A battery equalizer needs its rating and wiring rule where the installer can read them.
- Text: four lines, up to 40 characters each, in letters 3 mm high.
- It goes on the flat top of an ABS box. The flat area is 121 x 59 mm, with rounded edges beyond it.
- The box lies in battery cupboards and bilges: damp, acid mist, now and then under water, and up to about 80 °C at the surface.
- Leads or a strap may rub across it.
- It must stay on for the life of the unit, without tools or screws.

In a narrow typeface, forty characters at about 1.8 mm each come to 72 mm, and four lines at 5 mm pitch to 20 mm. A label of 80 x 25 mm holds that with a small margin, and stays at least 17 mm inside the flat area, clear of the rounded edges where it would start to peel. An ordinary typeface takes about 2 mm a character, or 80 mm a line, and would leave no margin, so the text must be set in a narrow one.

I use self-adhesive polyester film, because paper would swell and tear in the wet. At 0.1 mm thick it gives a strap or lead little edge to catch on. The corners have a 4 mm radius, since square ones lift first. It is flat and of one thickness, so a simple die cuts it from the printed web.

The model, in OpenSCAD:

```openscad
// Label.

$fn = 96;

label_l = 80;
label_w = 25;
label_r = 4;
label_t = 0.1;

module rectangle_rounded(l, w, r) {
    offset(r = r)
        square([l - 2 * r, w - 2 * r], center = true);
}

linear_extrude(height = label_t)
    rectangle_rounded(label_l, label_w, label_r);
```
